A toy rhinoceros beetle needs its head and long, upward-curving forked horn. A finger will push the horn aside and it must recover. A child may also pull it forward with 67 N.

Measure x forward from the body's waist groove and z up from the chin's flat top, which is z 0. The chin is 8.4 mm wide and ends at x 24.6. It has a 2 mm hole, 2.7 mm deep, at x 21, and a keyway 5.4 mm wide and 2.5 mm deep whose front wall stands at x 18.6. The body shell comes down over the head afterwards, through an arch 8.8 mm wide and 2.1 mm high at its front wall, near x 17. Before that, the head must stay in place by itself. Half knobs of 1.1 mm radius on the chin, at (21.5, ±3.6), continue onto the head.

The pack leaves room to x 60 and z 30. Make 200,000 a year.

A slim horn that must survive a finger can't be stiff. At 2.8 × 3.2 mm, an ABS shaft would yield at about 3.5 N on its tip. Shore D 55 TPU folds and springs back, and a 67 N pull on one prong gives 67 / 3.8 = 18 MPa there, against a strength of some 40 MPa.

It is injection moulded, with a parting that follows the shaft's curve and then the prongs. The fork is a 2.2 mm round bar bent to a V, 13.6 mm across, with ball ends that leave no sharp point.

The head is flat underneath and 2.1 mm high at the back, so the shell's arch bears on it. A 2.1 mm pin and a key 5.5 mm wide are each 0.1 mm larger than their seats and hold the head until the shell is on. The key is 2.2 mm deep and takes the forward pull on the keyway's front wall.

The model, in CadQuery:

```python
"""Horn."""

import math
import cadquery as cq

PLAY = 0.2  # in glued and loose fits: twice what a moulding strays
GRIP = 0.1  # by which a soft piece is larger than the seat that holds it until the body is shut
LEAD_IN = 0.3
CHEEK_KNOB = (21.5, 3.6, -1.5, 1.1, 0.9)  # x, y, z of its tip, radius at the seam and at the tip
KNOB_RISE = 0.25
HORN = [
    (15.6, 0, 0, 2.1, 4.1), (17.2, 0, 0, 2.1, 4.1), (19, 0, 0, 2.1, 4.15), (21, 0, 0, 2.1, 4.4), (23, 0, 0.3, 1.9, 3.6), (25, 0, 0.8, 1.6, 2.4),
    (28, 0, 1.9, 1.45, 1.75), (32, 0, 3.7, 1.4, 1.65), (36, 0, 6, 1.4, 1.6), (40, 0, 9, 1.4, 1.6), (44, 0, 12.8, 1.4, 1.6),
    (47.2, 0, 16.6, 1.4, 1.65), (49, 0, 18.9, 1.35, 1.85), (50.1, 0, 20.4, 1.25, 2.35), (50.7, 0, 21.4, 0.95, 2.95), (51.05, 0, 22.05, 0.45, 3.3),
]
FORK_ROOT, FORK_RISE = (50.7, 0, 21.5), 62
FORK_D, FORK_BEND, FORK_SWEEP, FORK_PRONG, FORK_BLEND = 2.2, 4, 42, 4.1, 1
HEAD_PIN = (21, 2.4)  # x, length
THROAT = (18.6, 2.7, 2.5)  # keyway in the chin: front x, half width, depth
HEAD_KEY = (2.6, 2.2)  # length, depth
PIN = 2


def oval(plane, along, over, count=12):
    turns = [2 * math.pi * k / count for k in range(count)]
    points = [plane.toWorldCoords((-over * math.cos(t), -along * math.sin(t))) for t in turns]
    edge = cq.Edge.makeSpline(points, periodic=True, parameters=list(range(count + 1)))
    return cq.Wire.assembleEdges([edge])


def ovals(rows, count):
    """Oval sections square to a limb's centre line: a count of them at even steps."""
    points = [cq.Vector(*row[:3]) for row in rows]
    params = [0.0]
    for p, q in zip(points, points[1:]):
        params.append(params[-1] + (q - p).Length)
    line = cq.Edge.makeSpline(points, parameters=params)
    lengths = [0.0] + [line.trim(0, u).Length() for u in params[1:]]
    sizes = cq.Edge.makeSpline([cq.Vector(10 * s, *row[3:]) for s, row in zip(lengths, rows)])
    sections = []
    for k in range(count):
        t = k / (count - 1)
        size = sizes.positionAt(t)
        plane = cq.Plane(origin=line.positionAt(t), xDir=(0, 1, 0), normal=line.tangentAt(t))
        sections.append(oval(plane, size.y, size.z))
    return sections


def spike(base, tip, base_r, tip_r):
    """A cone with a ball tip: a prong or a knob."""
    way = cq.Vector(*tip) - cq.Vector(*base)
    length = way.Length
    lean = math.asin((base_r - tip_r) / length)
    middle = (lean + math.pi / 2) / 2
    out = cq.Vector(0, 0, 1) if way.x or way.y else cq.Vector(1, 0, 0)
    return (
        cq.Workplane(cq.Plane(origin=base, xDir=out, normal=out.cross(way)))
        .lineTo(base_r, 0)
        .lineTo(tip_r * math.cos(lean), length + tip_r * math.sin(lean))
        .threePointArc((tip_r * math.cos(middle), length + tip_r * math.sin(middle)), (0, length + tip_r))
        .close()
        .revolve(360, (0, 0, 0), (0, 1, 0))
    )


def fork():
    """A round bar bent to a V, with ball tips."""
    bar = (
        cq.Workplane("XZ")
        .moveTo(-FORK_BEND, 0)
        .circle(FORK_D / 2)
        .revolve(2 * FORK_SWEEP, (0, 0, 0), (0, 1, 0))
        .rotate((0, 0, 0), (0, 0, 1), -FORK_SWEEP)
    )
    for side in (1, -1):
        prong = spike((-FORK_BEND, 0, 0), (-FORK_BEND, side * FORK_PRONG, 0), FORK_D / 2, FORK_D / 2)
        bar = bar.union(prong.rotate((0, 0, 0), (0, 0, 1), -side * FORK_SWEEP))
    return bar.translate((FORK_BEND, 0, 0)).rotate((0, 0, 0), (0, 1, 0), -FORK_RISE).translate(FORK_ROOT)


def make_horn():
    horn = (
        cq.Workplane(obj=cq.Solid.makeLoft(ovals(HORN, count=36)))
        .union(fork())
        .edges()
        .filter(lambda e: e.geomType() == "BSPLINE" and e.Center().x > 45)
        .fillet(FORK_BLEND)
    )
    # the head lies flat on the chin
    horn = horn.intersect(cq.Workplane("XY").box(200, 100, 100, centered=(True, True, False)))
    # upper half of the knob on the cheek
    x, y, _, *radii = CHEEK_KNOB
    horn = horn.union(spike((x, -y, 0), (x, -y, KNOB_RISE), *radii))
    # a pin and a round-ended key, both a push fit in the chin, set it straight and keep it upright
    pin = (
        cq.Workplane("XY")
        .center(HEAD_PIN[0], 0)
        .circle((PIN + GRIP) / 2)
        .extrude(-HEAD_PIN[1])
        .faces("<Z")
        .chamfer(LEAD_IN)
    )
    key = (
        cq.Workplane("XY")
        .center(THROAT[0] - (PLAY + HEAD_KEY[0]) / 2, 0)
        .slot2D(2 * THROAT[1] + GRIP, HEAD_KEY[0], 90)
        .extrude(-HEAD_KEY[1])
        .faces("<Z")
        .chamfer(LEAD_IN)
    )
    return horn.union(pin).union(key)


result = make_horn()
```
